This part joins a gantry carriage to its lift, 60 a year. Datum: middle of the width, back face, top of the deck behind it (z = 0).

Behind:
- two guide blocks at x ±45, z -178, each with four M5 holes, 36 x 32
- the deck's 15 thick edge: M6 at x ±45 and ±95, 6 mm dowels at ±58, all at z -7.5
- the motor mount: M5 at x ±28, z 215 and 255, dowels at ±28, z 235

In front, two 15 mm rails at x ±70, with eight M4 screws each from z -133 to 287.

A nut block, 44 wide, passes through and travels from z 8 to 188, with 8 mm rubber stops beyond. M8x1 switches point forward at (-55, 366) and (-44, 231). A cable bush for a 34 hole sits at (-85, 386). A hood 220 wide closes round it up to z 407.

The slide weighs 170 N, 205 in front at most. The screw can push with 2,150 N.

Everything here has to be parallel to the lift, so one flat plate carries it all: 6061 tooling plate, 220 x 615 x 15, milled, drilled and anodised. It runs from below the guide blocks up to the hood's top.

The window for the nut block is 50 wide and 196 high, from z 0 to 196. That is the block's travel plus the two stops, which sit on the window's own ends. Beside it 170 of width remain. The slide's weight bends that section with 170 x 0.205 = 35 N m, about 5.5 MPa at 15 thick. The screw bends it far harder if it drives the nozzle, 220 in front of the back face, onto something solid: 2,150 x 0.22 = 473 N m, about 74 MPa. 6061-T6 yields at about 240, so the plate holds.

Screws into blocks, deck and mount come from the front, where the slide passes, so their heads are sunk. At the guide blocks the counterbores are 8.5 deep, so that an M5 x 12 doesn't reach the floor of the block's short thread. The rails' M4 holes are tapped right through.

Deck and mount are set by dowels, a sliding fit here at 6.02, so the plate comes off and returns in line.

The part in CadQuery (millimetres):

```python
"""Front plate."""

import cadquery as cq

CLEAR = {3: 3.4, 4: 4.5, 5: 5.5, 6: 6.6, 8: 9, 10: 11}
COUNTERBORE = {4: (8, 4.5), 5: (10, 5.5), 6: (11, 6.5)}
M8_FINE = (8, 1)
PIN_FITS = (5.98, 6.02)
RAIL_PITCH = 60
HG20 = dict(rail=(20, 17.5), sink=(6, 9.5, 8.5), block=(77.5, 44, 30), holes=(36, 32), screw=5, depth=6)  # 20 mm profile rail
BLOCK_SINK = 8.5  # counterbore in a 15 plate, so that an M5x12 stops short of the floor of a block's hole
UPRIGHT_TOP = 926
CAP_T = 12
BEAM_H = 150
BEAM_Z = UPRIGHT_TOP + 2 * CAP_T
BEAM_TOP = BEAM_Z + BEAM_H
Y_PAD = (30, 8)
FRONT_RAIL_Z = 975
CARRIAGE_W, PLATE_T = 220, 15
DECK_Z = BEAM_TOP + Y_PAD[1] + HG20["block"][2] + PLATE_T
FRONT_ZS = (-208, 407)
Y_BLOCK_XS, DECK_SCREW_XS = (-45, 45), (-95, -45, 45, 95)
Z_RANGE = (-100, 50)
Z_RAIL_XS, Z_RAIL_Z, Z_RAIL_HOLES = (-70, 70), 77, 8
NUT_BLOCK, NUT_BLOCK_Z, BUMPER_T = (44, 30), 108, 8
SLOT_W, SLOT_ZS = 50, (NUT_BLOCK_Z + Z_RANGE[0] - BUMPER_T, NUT_BLOCK_Z + NUT_BLOCK[1] + Z_RANGE[1] + BUMPER_T)
MOUNT_Z = 205
MOUNT_HOLES = [(x, z) for x in (-28, 28) for z in (10, 50)]
Z_HOME = (-55, 366)
HEAD_WAY = (-85, 386)
HEAD_WAY_D = 34
Z_LIMIT = (-44, 231)
DECK_PINS, MOUNT_PINS = [(x, -PLATE_T / 2) for x in (-58, 58)], [(-28, 30), (28, 30)]


def row(count, pitch):
    return [(k - (count - 1) / 2) * pitch for k in range(count)]


def shifted(points, at):
    return [(at[0] + x, at[1] + y) for x, y in points]


def block_holes(guide, centres):
    w, h = guide["holes"]
    return [(x + i * w / 2, y + j * h / 2) for x, y in centres for i in (-1, 1) for j in (-1, 1)]


FRONT_BLOCK_POINTS = block_holes(HG20, [(x, FRONT_RAIL_Z - DECK_Z) for x in Y_BLOCK_XS])
DECK_POINTS = [(x, -PLATE_T / 2) for x in DECK_SCREW_XS]
Z_RAIL_POINTS = [(x, Z_RAIL_Z + z) for x in Z_RAIL_XS for z in row(Z_RAIL_HOLES, RAIL_PITCH)]

window = (
    cq.Workplane("XZ")
    .moveTo(0, sum(SLOT_ZS) / 2)
    .rect(SLOT_W, SLOT_ZS[1] - SLOT_ZS[0])
    .extrude(PLATE_T)
    .edges("|Y")
    .fillet(7)
)

result = (
    cq.Workplane("XZ", origin=(0, -PLATE_T, 0))
    .moveTo(0, sum(FRONT_ZS) / 2)
    .rect(CARRIAGE_W, FRONT_ZS[1] - FRONT_ZS[0])
    .extrude(-PLATE_T)
    .cut(window)
    .pushPoints(FRONT_BLOCK_POINTS)
    .cboreHole(CLEAR[5], COUNTERBORE[5][0], BLOCK_SINK)
    .pushPoints(shifted(MOUNT_HOLES, (0, MOUNT_Z)))
    .cboreHole(CLEAR[5], *COUNTERBORE[5])
    .pushPoints(DECK_POINTS)
    .cboreHole(CLEAR[6], *COUNTERBORE[6])
    .pushPoints(Z_RAIL_POINTS)
    .hole(4)
    .pushPoints(DECK_PINS + shifted(MOUNT_PINS, (0, MOUNT_Z)))
    .hole(PIN_FITS[1])
    .pushPoints([Z_HOME, Z_LIMIT])
    .hole(M8_FINE[0])
    .pushPoints([HEAD_WAY])
    .hole(HEAD_WAY_D)
)
```
